Two short shafts in a robot's wrist each join a small mitre gear to a belt pulley. Heights in mm along the shaft, from the point where the mitre gears' axes cross.

- Mitre gear: bore 8, from 10 to 21.5, with a 2 mm keyway. A 0.5 shim behind it sets the mesh, and the gear's thrust presses toward the bearings.
- Two ball bearings, 10 × 22 × 6, sit in the housing from 22 to 28 and from 40 to 46. The passage between them is 16 wide.
- Pulley: bore 10, from 46 to 59.5, with a 3 mm keyway. It must be held endways.
- 2.5 N m at peak, about 4,500 rpm. The belt pulls with up to 300 N at 56.5.
- The other mitre gear's shaft, 8 thick, ends 9 short of the crossing point and must stay clear.
- 80 a year.

The parts along the shaft set its steps, so I turn it from both ends in 42CrMo4, 50 mm long, from 9 to 59 mm. That leaves 7 mm to the other shaft's end.

An 8 mm end takes the gear. The step up to the 10 mm journal lies at 22, where the shim seats, so the gear's thrust goes straight into the shaft. Between the bearings a 12.5 mm collar spaces their inner rings; it touches neither the outer rings nor the 16 mm passage.

The pulley's end stops 0.5 mm inside its bore. A washer under an M4 screw, tapped into the shaft, therefore clamps the pulley and not the shaft.

The belt's pull bends the shaft at the pulley's keyway with 300 × 9 / 54 = 50 MPa. At the 8 mm end, with its 1.2 mm keyway taken off, the torque gives about 40 MPa in shear. Both keyways are 10 mm long and face the same way.

CAD program (CadQuery, mm):

```python
"""J6 cross shaft."""

import cadquery as cq

LEAD = 0.5  # lead-in chamfer of bores and shaft ends
TIGHT = 0.01  # on a shaft's diameter under a bearing, and off a bearing's seat: m5, N6
SLIDE = 0.02  # off a shaft's end that takes a mitre gear or a pulley, as drawn; it is turned to g6, which on 8 and 10 mm is 0.005 to 0.014 off
KEYS = {8: (2, 1), 10: (3, 1.4)}  # width, depth in the hub
KEY_L, KEY_SUNK = 10, 0.6  # DIN 6885 A, sunk by this share of its width

PULLEY_GRIP = 13.5
PULLEY_KEY = (PULLEY_GRIP - LEAD) / 2
MITRE_KEY = 15.5
MITRE_SEAT = 21.5 + 0.5  # the small mitre gear's back and its shim, from the apex
SMALL_BEARING_W = 6
SEAT_R, END_R = 5 + TIGHT / 2, 5 - SLIDE / 2  # of the thin shafts under a bearing, and of the ends
MITRE_R = (8 - SLIDE) / 2
SIDE_FLOOR = 46
SPIGOT_Z = 22
END_Z = SIDE_FLOOR + PULLEY_GRIP - LEAD

# (radius, z) corners
profile = [
    (0, 9),
    (MITRE_R - LEAD, 9),
    (MITRE_R, 9 + LEAD),
    (MITRE_R, MITRE_SEAT),
    (SEAT_R - 0.3, MITRE_SEAT),
    (SEAT_R, MITRE_SEAT + 0.3),
    (SEAT_R, SPIGOT_Z + SMALL_BEARING_W),
    (6.25, SPIGOT_Z + SMALL_BEARING_W),
    (6.25, SIDE_FLOOR - SMALL_BEARING_W),
    (SEAT_R, SIDE_FLOOR - SMALL_BEARING_W),
    (SEAT_R, SIDE_FLOOR),
    (END_R, SIDE_FLOOR),
    (END_R, END_Z - LEAD),
    (END_R - LEAD, END_Z),
    (0, END_Z),
]
# the seat's diameter and the middle of each keyway, which faces x
keys = ((8, MITRE_KEY), (10, SIDE_FLOOR + PULLEY_KEY))

piece = cq.Workplane("XZ").polyline(profile).close().revolve(360, (0, 0, 0), (0, 1, 0))

# Threads are drawn at their major diameter, with the tapping drill's run-out below.
m, pitch, depth = 4, 0.7, 10  # end screw
piece = piece.faces(">Z").workplane().cboreHole(m - pitch, m, depth, depth + 3 * pitch)

for d, z in keys:
    width = KEYS[d][0]
    keyway = (
        cq.Workplane("YZ", origin=(d / 2 - KEY_SUNK * width, 0, z))
        .slot2D(KEY_L, width, 90)
        .extrude(width)
    )
    piece = piece.cut(keyway)

result = piece
```
